A bench-top food machine stands on four rubber feet under a shallow sheet-metal base. This part holds one foot in a corner of the base.

- Datum: the point where the inner faces of the two skirt walls would meet. The walls are 1.5 mm stainless steel 304, vertical, at 90°, with a 3.5 mm inside radius in the corner.
- The foot's centre is 30 mm from each wall. Its stem is 10 mm in diameter, with a 12 mm barb that snaps in behind a 2 mm thickness. Its 28 mm pad bears from below.
- The pad's bearing face is 2 mm above the skirt's lower edge.
- Load: up to 170 N upward on the foot, when the machine rocks on to two feet.
- It is splashed with water and detergent, and is permanently joined to the base.
- 12,000 a year.

The plate has to bridge a corner and carry 170 N at a point 30 mm from both walls. A triangle does this with the least sheet: 84 mm along each wall, so both edges give a long, straight land for welding. It is 304, like the base it is welded to, and 2 mm thick because the foot's barb snaps behind that thickness.

The corner at the datum is clipped by 8 mm, so the plate clears the 3.5 mm radius inside the skirt and seats on the flat walls. The two far tips are cut square to 8 mm, since a sharp point would burn away in the weld. All corners have a 2 mm radius.

The 10 mm hole fits the stem and leaves the 12 mm barb 1 mm of hold all round. The part is flat, so it is laser cut and tumbled, with no bending and no tool of its own.

CAD program (OpenSCAD, mm):

```openscad
// Foot plate.

$fn = 96;

GUSSET_LEG = 84;
GUSSET_CLIP = 8;
FOOT_INSET = 30;
FOOT_STEM = 10;
PLATE_T = 2;  // also the radius of the corners
GUSSET = [
    [GUSSET_CLIP, 0],
    [GUSSET_LEG, 0],
    [GUSSET_LEG, GUSSET_CLIP],
    [GUSSET_CLIP, GUSSET_LEG],
    [0, GUSSET_LEG],
    [0, GUSSET_CLIP]
];

linear_extrude(PLATE_T)
    difference() {
        offset(r = PLATE_T)
            offset(delta = -PLATE_T)
                polygon(GUSSET);
        translate([FOOT_INSET, FOOT_INSET])
            circle(d = FOOT_STEM);
    }
```
